- Gives a prosthetic thumb its gripping surface; fingertips and held objects press on it.
- It covers a hard plastic stub, to which it is glued, and which stands 18.6 mm beyond a seam. There the stub is 13.2 mm wide and 10 mm deep; it narrows to 10 x 1.6 mm at its end and slopes away from the gripping side.
- At the seam the thumb itself is 16.4 mm wide and 13.2 mm deep, with corners of 5.5 mm on the gripping side and 2.5 mm behind. The stub sits 1.7 mm inside the gripping face. The surfaces should run on without a step.
- The thumb may end up to 25 mm beyond the seam.
- Grips press with up to 30 N, also near the very tip.
- Skin grease, dry rooms. 50 a year, plus spares.

The pad has to grip near the tip as well as on its face, so I make a closed thimble and not a flat pad, whose edge would peel there. Nitrile rubber grips and resists skin grease. It is pressed in a two-part mould over a core that draws out through the seam, so the inside narrows all the way to the end.

The inside follows the stub without play, and the glue holds it there; on the taper alone it would slip off. The outside carries on the thumb's own section from the seam and rounds off 22.3 mm beyond it.

On the gripping side the rubber is 1.7 mm thick at the seam and about 2.3 mm near the tip, measured across the thumb. That gives a little under 30 N, while the stub behind keeps the grip firm. The sides are 1.6 mm at the seam, and 3.7 mm of rubber stands beyond the stub's end to cushion bumps. A shallow groove runs round 7 mm from the seam.

CAD program (CadQuery, mm):

```python
"""Thumb cap."""

import cadquery as cq

THUMB_TIP_ROWS = [(20, 8.2, 29, 43.5, 5.5, 2.5), (30, 8.2, 33.4, 48.2, 5.5, 2.5), (41, 8.2, 38.5, 53, 5.5, 2.5), (50, 8.2, 42.7, 56.7, 5.5, 2.5), (54, 8.2, 44, 57.2, 5.5, 2.5),
                  (61, 8.2, 44.8, 57.4, 5.5, 2.5), (68, 8.1, 47.3, 58.4, 5.4, 2.5), (72.5, 7.9, 51.3, 60, 4.9, 2.3), (75, 7.2, 55.4, 61, 3.3, 1.7), (76.3, 5.2, 58.8, 60.9, 1.1, 0.7)]
THUMB_CAP, THUMB_GROOVES, THUMB_GROOVE = 54, (52, 61), (0.5, 0.25)  # the rubber cap begins at a seam; a groove runs round on each side of it
THUMB_STUB_ROWS = [(53, 6.6, 45.6, 55.7, 4, 1.2), (61, 6.4, 46.6, 55.6, 3.8, 1.2), (67, 6.1, 48.8, 55.5, 3.2, 1.2), (70.5, 5.7, 51.5, 55.5, 2, 0.9), (72.6, 5, 53.8, 55.4, 0.9, 0.5)]  # in the cap
THUMB_GRIP = (51, 72)  # where the fingertips meet its pad


def even(rows, count):
    """Rows at even steps, on curves that pass through the given ones and never overshoot them."""
    steps = [max(abs(v - u) for u, v in zip(a[:5], b[:5])) for a, b in zip(rows, rows[1:])]
    rates = [[(v - u) / h for u, v in zip(a, b)] for a, b, h in zip(rows, rows[1:], steps)]
    slopes = [rates[0], *([2 * p * q / (p + q) if p * q > 0 else 0 for p, q in zip(a, b)] for a, b in zip(rates, rates[1:])), rates[-1]]
    out = []
    for i in range(count):
        s, k = i * sum(steps) / (count - 1), 0
        while k < len(steps) - 1 and s > steps[k]:
            s, k = s - steps[k], k + 1
        t, h = s / steps[k], steps[k]
        out.append([(1 + 2 * t) * (1 - t) ** 2 * a + t * (1 - t) ** 2 * h * p + t * t * (3 - 2 * t) * b + t * t * (t - 1) * h * q for a, b, p, q in zip(rows[k], rows[k + 1], slopes[k], slopes[k + 1])])
    return out


def section(z, w, y0, y1, a, b):
    """Four sides joined by four elliptical corners."""
    corners = [((-w, y0 + a), (-w, y0), (a - w, y0)), ((w - a, y0), (w, y0), (w, y0 + a)),
               ((w, y1 - b), (w, y1), (w - b, y1)), ((b - w, y1), (-w, y1), (-w, y1 - b))]
    corners = [[cq.Vector(x, y, z) for x, y in corner] for corner in corners]
    edges = []
    for k, (start, tip, end) in enumerate(corners):
        following = corners[(k + 1) % 4][0]
        edges.append(cq.Edge.makeBezier([start, start + (tip - start) * 0.56, end + (tip - end) * 0.56, end]))
        edges.append(cq.Edge.makeBezier([end, (end + following) * 0.5, following]))
    return cq.Wire.assembleEdges(edges)


def limb(rows, count=26):
    return cq.Workplane(obj=cq.Solid.makeLoft([section(*row) for row in even(rows, count)]))


def seam(level, row, width, depth):
    """What a groove takes away round a section of a limb."""
    w, y0, y1, a, b = row
    z = level - width / 2
    floor = section(z, w - depth, y0 + depth, y1 - depth, a - depth, b - depth)
    rim = cq.Wire.makeCircle(20, cq.Vector(0, y0, z), cq.Vector(0, 0, 1))
    return cq.Workplane(obj=cq.Solid.extrudeLinear(rim, [floor], cq.Vector(0, 0, width)))


def thumb_tip_skin():
    """With its two grooves."""
    skin = limb(THUMB_TIP_ROWS, 30)
    for level in THUMB_GROOVES:
        row = min(even(THUMB_TIP_ROWS, 400), key=lambda row: abs(row[0] - level))[1:]
        skin = skin.cut(seam(level, row, *THUMB_GROOVE))
    return skin


def make_thumb_cap():
    """A rubber thimble; z = 0 is its seam."""
    offset = (0, -THUMB_GRIP[0], -THUMB_CAP)
    below = cq.Workplane("XY", origin=(0, 0, -50)).box(20, 80, 50, centered=(True, True, False))
    return (
        thumb_tip_skin().translate(offset)
        .cut(below)
        .cut(limb(THUMB_STUB_ROWS, 10).translate(offset))
    )


result = make_thumb_cap()
```
